When a pocket's floor halves slide apart, they can drag a stack of crackers sideways. Strips on the pocket's side walls are to keep it in the middle. One design serves two pockets.

- Crackers: 48 mm across, 4 mm thick, up to four in a stack. They should have about 1 mm of play on each side.
- Pocket walls: 2 mm stainless sheet, flat, inner faces 58 mm apart.
- First pocket: 57 mm long. Stacks slide in level from the front and stop with their centre 27.5 mm from the back, where the strip begins.
- Second pocket: 48 mm deep. Stacks fall in from above; the strip begins at the bottom edge.
- Arriving crackers must not catch on the strip's end.
- Side force: about 1 N.
- Food contact; crumbs must find no gap.
- 40 a year.

The gap settles the thickness: (58 − 50) / 2 = 4 mm a side, which is a stock sheet. Stainless 304 suits the crackers and welds to the walls, and a weld all round leaves no gap for crumbs. The blank is laser cut, 40 × 16 mm.

In the first pocket the 16 mm is the height, and covers four crackers of 4 mm. In the second the strip stands upright, and its 40 mm ends 8 mm below the rim.

One end is ground to a 20° bevel, which leads the stack in from the front or from above. The bevel takes 3.4 / tan 20° = 9.3 mm of length and leaves a 0.6 mm land for the weld. The full thickness therefore reaches 30.7 mm. That is past the cracker's widest point at 27.5 mm in the first pocket, and above a 16 mm stack in the second, so the stack is held where it counts.

CAD program (build123d, mm):

```python
"""Guide strip. A pair leaves 50 for the crackers, so that neither shutter drags the stack aside; the bevel leads it in."""

import math
from build123d import *

HEAVY = 4
GUIDE_L = 40
GUIDE_W = 16
GUIDE_LAND = 0.6
GUIDE_BEVEL = 20


def tan(angle):
    return math.tan(math.radians(angle))


def outline(*corners):
    """A polygon; a third number rounds its corner."""
    face = Face(Wire.make_polygon([c[:2] for c in corners]))
    for x, y, radius in [c for c in corners if len(c) == 3]:
        face = face.fillet_2d(radius, [face.vertices().sort_by_distance((x, y, 0))[0]])
    return face if face.normal_at().Z > 0 else -face


knee = GUIDE_L - (HEAVY - GUIDE_LAND) / tan(GUIDE_BEVEL)
with BuildPart() as strip:
    with BuildSketch(Plane.XZ):
        add(outline((0, 0), (GUIDE_L, 0), (GUIDE_L, GUIDE_LAND), (knee, HEAVY), (0, HEAVY)))
    extrude(amount=GUIDE_W / 2, both=True)

result = strip.part
```
